Two of these carry and slide a round heating bath, so we need 6,000 a year. The same part must fit both sides.

Measure heights down from the bath's top edge and radii from its axis. The bath's side is a cylinder of 143 mm radius; down to 4.5 mm a lip stands out to 145.5 mm. Screws of 2.9 mm come from inside, pointing outward on one vertical line at 15 and 35 mm down. They stand out of the cylinder by about 9 and 12 mm.

The filled bath weighs about 80 N, so each handle lifts 40 N. Fingers pull up from below, possibly in wet gloves. The side wall is at about 60 °C and the lip is hotter. Water, oil and ethanol get on the surface.

Fingers need an edge to lift on and distance from the warm wall. The handle is a hollow moulding with a ledge that stands 23 mm out from the bath, about 42 mm below its top. PBT-GF30 V0 stays stiff at this heat and resists oil and ethanol.

Walls are 2.5 mm, and the back is open, so air lies between the bath and the hand. The rear edge follows the 143 mm cylinder and steps out to 147 mm at the lip, 1.5 mm clear of it.

Two bosses, which taper to 6.1 mm at the bath, take the screws in 2.4 mm pilot holes, 10 mm deep above and 19 mm below. At the ledge's tip 40 N x 23 mm / 20 mm puts 46 N of pull on the lower screw, while the top is pressed against the bath. The mould parts on the face that lies on the bath, so shell and bosses need no slides. A row of nine small pips on the ledge helps a wet grip.

An apron below the ledge keeps fingers off the warm wall. It runs under the whole ledge, about 94 mm wide, and down to 83 mm below the bath's top. If it covered only 35 mm of that width, some 60 mm would lie open to the bare wall at 60 °C, and a minute's touch burns skin from 51 °C. The apron leaves fingers 17 mm of ledge, whose front edge is round from end to end.

The model, in FreeCAD:

```python
"""Handle, on the bath's -y side. The z axis is the bath's axis and points up; the bath's top edge is at z = 246."""

import FreeCAD as App
import Part
from FreeCAD import Vector
from math import cos, radians, sqrt, tan

PILOT = 2.3

BATH_R = 143
HANDLE_SCREWS = (211, 231)
HANDLE_ROUND = 1
HANDLE_FACE = [(-63, 252, 5), (-63, 163, 4), (42, 163, 4), (21, 252, 9)]  # the apron runs under the whole ledge
HANDLE_SIDE = [(100, 150), (149, 150), (149, 202, 2), (167, 204, 4), (164, 215, 20), (153, 237, 10), (153, 265), (100, 265)]
HANDLE_SEAT = [(0, 100), (BATH_R, 100), (BATH_R, 239.5), (147, 241), (147, 300), (0, 300)]
WALL = 2.5


def outline(points, less=0, y=0):
    """A wire through (x, z), counterclockwise, with its sides moved in by less; (x, z, R) rounds that corner."""
    corners = [Vector(p[0], y, p[1]) for p in points]
    stops = []
    for i, p in enumerate(points):
        a = (corners[i] - corners[i - 1]).normalize()
        b = (corners[(i + 1) % len(corners)] - corners[i]).normalize()
        corner = corners[i] + Vector(-a.z - b.z, 0, a.x + b.x) * (less / (1 + a.dot(b)))
        if len(p) > 2:
            convex = a.x * b.z - a.z * b.x > 0
            r = p[2] - less if convex else p[2] + less
            half = a.getAngle(b) / 2
            middle = corner + (b - a).normalize() * (r / cos(half) - r)
            stops.append((corner - a * (r * tan(half)), middle, corner + b * (r * tan(half))))
        else:
            stops.append((corner,))
    edges = []
    for stop, following in zip(stops, stops[1:] + stops[:1]):
        if len(stop) == 3:
            edges.append(Part.Arc(*stop).toShape())
        edges.append(Part.LineSegment(stop[-1], following[0]).toShape())
    return Part.Wire(edges)


def revolved(wire):
    return Part.Face(wire).revolve(Vector(0, 0, 0), Vector(0, 0, 1), 360)


def post(d, z0, z1, draft, at):
    """A round post along -y that narrows from z0 to z1 by its draft."""
    way = Vector(0, -1, 0)
    height = abs(z1 - z0)
    return Part.makeCone(d / 2, d / 2 - height * tan(radians(draft)), height, at + way * z0, way * (z1 - z0))


def handle_body(wall=0):
    side = revolved(outline(HANDLE_SIDE, wall))
    back = outline(HANDLE_FACE, wall, -122)
    front = outline(HANDLE_FACE, wall + (170 - 122) * tan(radians(1)), -170)
    return side.common(Part.makeLoft([back, front], True, True)).removeSplitter()


bosses = [Vector(0, -BATH_R, z) for z in HANDLE_SCREWS]

room = handle_body(WALL)
for boss in bosses:
    room = room.cut(post(7, 25, 0, 1, boss))
room = room.removeSplitter()
# the front rim and the roots of the bosses
rim = [e for e in room.Edges
       if type(e.Curve) not in (Part.Line, Part.Circle) and all(v.Y < -130 for v in e.Vertexes)]
room = room.makeFillet(HANDLE_ROUND, rim)

handle = handle_body()
# grip pips, with their seams level
pip = revolved(outline([(0, -1.5), (3.5 / 2, -1.5), (3.5 / 2 - 2.5 * tan(radians(20)), 1), (0, 1)]))
outward = App.Rotation(Vector(1, 0, 0), 90)
for x in range(-24, 9, 4):
    place = App.Placement(Vector(x, -sqrt(165**2 - x**2), 210.5 - x / 12), outward)
    handle = pip.transformed(place.toMatrix()).fuse(handle)
handle = handle.removeSplitter()
handle = handle.cut(room).removeSplitter()
handle = handle.cut(revolved(outline(HANDLE_SEAT))).removeSplitter()
for boss, depth in zip(bosses, (19, 10)):
    handle = handle.cut(post(PILOT + 0.1, 0, depth, 0.6, boss))

result = handle.removeSplitter()
Part.show(result)
```
